Two cables plug into the back of a robot's base. Please design the housing that carries their sockets and covers the wiring behind them; 800 a year.

The base has a flat upright face. From the middle of the screw pattern, four M5 threads, 10 mm deep, lie at ±41 mm across and ±70 mm up. Inside them a foam gasket, about 5 mm wide, surrounds an 80 × 138 mm field. It lies in a rebate, so your part seats metal to metal.

The sockets face backward. The large one has a 50.8 mm square flange, screw holes for M3 on a 39.7 mm square and a 41 mm body behind. The small one has 28.6, 23 and 20 mm. Each ends in solder cups 14 mm behind its flange, with wires 150 to 175 mm long to plugs and an earth screw in the base. A gloved hand must reach round each plug's ring.

Stay within 110 mm of the face. Expect coolant jets and people tugging the cables.

I cast it in A356, rim down in sand: at 800 a year a deep, one-way box suits a simple pattern, and the metal stands up to tugged cables. The rim, the socket end, the holes and the screw seats are then machined, and the box is painted with its rim masked: the large socket carries 220 V, and the bare rim earths the box through the base.

The rim is 94 × 152 mm and covers the gasket all round. The room inside is 80 × 138 mm and 83 mm deep, so the wires can fold behind the solder cups. The sides are about 5 mm thick. The end is 10 mm, so that the M3 threads, 6 mm deep, stay blind and let no water in.

The M5 screws lie outside the sealed room. Flutes along the corners let a driver reach their heads, which sit 21 mm above the rim.

The sockets are offset diagonally, which leaves 34 mm between their shells. The plugs' rings are wider, about 51 and 29 mm, and leave 27 mm between them, where a gloved finger needs about 25. That is why the large socket sits so high: 20 mm lower, it would leave only 9 mm between the rings and miss this need by 16 mm. The whole box stands 93 mm off the base.

CAD program (CadQuery, mm):

```python
"""Connector box. The origin is the middle of the screw pattern, on the rim's face; y is up, and the sockets face +z."""

import cadquery as cq

STOCK = 2.5  # left on a casting's machined faces
BOX_WIDTH, BOX_HEIGHT, BOX_LENGTH, BOX_FLANGE = 94, 152, 93, 21
BOX_FLUTES = [(35.5, 64.5), (27, 71.5)]  # inner corners of the two steps along each edge
BOX_ROOM, BOX_END = (80, 138, 22), 10
BOX_SCREW = (41, 70)
POWER_INLET, SIGNAL_INLET = (-9, 25), (17, -37)  # so far apart that a gloved finger fits between the plugs' rings
POWER_PITCH, POWER_REAR = 39.7, 41  # box mount: MIL-DTL-5015 shell 28
SIGNAL_PITCH, SIGNAL_REAR = 23, 20  # box mount: MIL-DTL-26482 shell 14
THREAD, THREAD_PITCH, THREAD_DEPTH = 3, 0.5, 6
SCREW_CLEAR, SCREW_SEAT = 5.5, 10
LEAD = 0.6


def corners(dx, dy):
    return [(dx, dy), (-dx, dy), (-dx, -dy), (dx, -dy)]


def tapered(width, height, radius, *stations):
    """A rectangle with round corners, lofted through stations (height, growth)."""
    sections = [
        cq.Sketch()
        .rect(width + 2 * grow, height + 2 * grow)
        .vertices()
        .fillet(radius + grow)
        .moved(cq.Location((0, 0, h)))
        for h, grow in stations
    ]
    return cq.Workplane("XY").placeSketch(*sections).loft(ruled=True)


# The connector box along z from its rim, fluted in two steps at the corners for its screws
box = tapered(
    BOX_WIDTH - 4, BOX_HEIGHT - 4, 9,
    (5, 0), (BOX_LENGTH - 3, -2), (BOX_LENGTH - 0.8, -2.8), (BOX_LENGTH + STOCK, -8),
)
flute = tapered(40, 40, 5, (4, 0), (BOX_LENGTH + STOCK + 1, 2.2)).val()
for x, y in BOX_FLUTES:
    box = box.cut(
        cq.Workplane("XY")
        .pushPoints(corners(x + 20, y + 20))
        .eachpoint(lambda loc: flute.moved(loc), True)
    )
box = box.union(tapered(BOX_WIDTH, BOX_HEIGHT, 6, (-STOCK, 0), (BOX_FLANGE + 1, -0.5)))

# room
top = BOX_LENGTH - BOX_END
box = box.cut(tapered(*BOX_ROOM, (-20, 0.5), (top - 3, -2), (top, -5)))

# rim and end
box = box.intersect(
    cq.Workplane("XY").box(BOX_WIDTH + 4, BOX_HEIGHT + 4, BOX_LENGTH, centered=(True, True, False))
)

# screw holes and screw seats
box = (
    box.copyWorkplane(cq.Workplane("XY", origin=(0, 0, BOX_FLANGE + 12)))
    .pushPoints(corners(*BOX_SCREW))
    .cboreHole(SCREW_CLEAR, SCREW_SEAT, 12)
)

# receptacle openings
box = (
    box.copyWorkplane(cq.Workplane("XY", origin=(0, 0, BOX_LENGTH)))
    .pushPoints([POWER_INLET])
    .cskHole(POWER_REAR + 1, POWER_REAR + 1 + 2 * LEAD, 90, depth=BOX_END + 1)
    .pushPoints([SIGNAL_INLET])
    .hole(SIGNAL_REAR + 1, BOX_END + 1)
)

# receptacle threads, drilled two pitches past the thread
r = THREAD / 2
core, floor = r - THREAD_PITCH / 2, -THREAD_DEPTH - 2 * THREAD_PITCH
thread = (
    cq.Workplane("XZ")
    .polyline([
        (0, floor - 0.36 * core), (core, floor), (core, -THREAD_DEPTH),
        (r, -THREAD_DEPTH), (r, 0.5), (0, 0.5),
    ])
    .close()
    .revolve(360, (0, 0), (0, 1))
    .val()
)
points = [
    (x + u, y + v)
    for (x, y), pitch in ((POWER_INLET, POWER_PITCH), (SIGNAL_INLET, SIGNAL_PITCH))
    for u, v in corners(pitch / 2, pitch / 2)
]
result = box.cut(
    cq.Workplane("XY", origin=(0, 0, BOX_LENGTH))
    .pushPoints(points)
    .eachpoint(lambda loc: thread.moved(loc), True)
)
```
